Motors leave the factory without their cables, and the nine-pin encoder socket needs a cover against dirt and knocks until the machine builder plugs in. It should push on and pull off by hand, without tools, and survive a carton's shaking.

The socket's shroud measures 18.3 × 13.7 mm overall, with 2.15 mm corners, and has a narrower waist. It stands 3.7 mm above a flat rubber gasket, which is already fitted and must not be damaged. The gasket's outline is 21.6 × 17.4 mm; stay within it. The pins end below the shroud's rim. The cap may rise up to 9 mm above the gasket. Plan for 60,000 a year; they are thrown away after use.

A cap that holds by its own stretch needs no latch on the socket, and a soft one can't scratch the gasket. It is injection-moulded in TPE, which also lets the moulding be pulled off its core.

The inside is 17.9 × 13.3 mm at the mouth, 0.2 mm tighter than the shroud on every side. It grips the shroud's two ends and simply bridges the waist, so a plain rounded rectangle is enough. The room is 3.9 mm deep for a 3.7 mm shroud, so the rim reaches the gasket before the crown touches.

Outside it is 20.1 × 15.5 mm, within the gasket's outline. The walls are 1.1 mm thick at the mouth and the crown 1.3, thin enough to stretch by hand. The crown's edge is rounded to 2.2 mm. A low drip, 9 mm across and 1.4 high, stands on top and brings the height to 6.6 mm.

CAD program (CadQuery, mm):

```python
"""Signal cap."""

import cadquery as cq

PLATE_T = 2
STEP_T = 0.5
SIGNAL_INSERTS = (13.6, 9)
SIGNAL_BOSS_D = 4.7
SIGNAL_TOP = 7
SIGNAL_SEAL_T = 0.8
SIGNAL_CAP = (20.1, 15.5, 5.2, 3.3, 2.2, 1)
SIGNAL_DRIP = (9, 1.4)
CAP_GRIP, CAP_HEADROOM = 0.2, 0.2
STEP_TOP = PLATE_T + STEP_T


def centred_outline(size, radius):
    return cq.Sketch().rect(size[0], size[1]).vertices().fillet(radius)


def drafted(outline, height, draft):
    """An outline drawn at z = 0 that narrows by the draft on its way up."""
    return cq.Workplane("XY").placeSketch(outline).extrude(height, taper=draft)


def cap_room(plan, radius, height):
    return drafted(centred_outline([size - 2 * CAP_GRIP for size in plan], radius), height + CAP_HEADROOM, 1)


def signal_cap_room():
    return cap_room([size + SIGNAL_BOSS_D for size in SIGNAL_INSERTS], SIGNAL_BOSS_D / 2 - 0.2, SIGNAL_TOP - STEP_TOP - SIGNAL_SEAL_T)


size = SIGNAL_CAP
drip = SIGNAL_DRIP
room = signal_cap_room()

(length, width, height, corner, crown, slope), (drip_d, drip_h) = size, drip
piece = drafted(centred_outline((length, width), corner), height, slope).faces(">Z").edges().fillet(crown)
dome = (
    cq.Workplane("XZ")
    .moveTo(0, height + drip_h)
    .spline([(drip_d / 2, height)], tangents=[(1, 0), (1, -0.1)], includeCurrent=True)
    .lineTo(0, height)
    .close()
    .revolve(360, (0, 0, 0), (0, 1, 0))
)

result = piece.union(dome).cut(room)
```
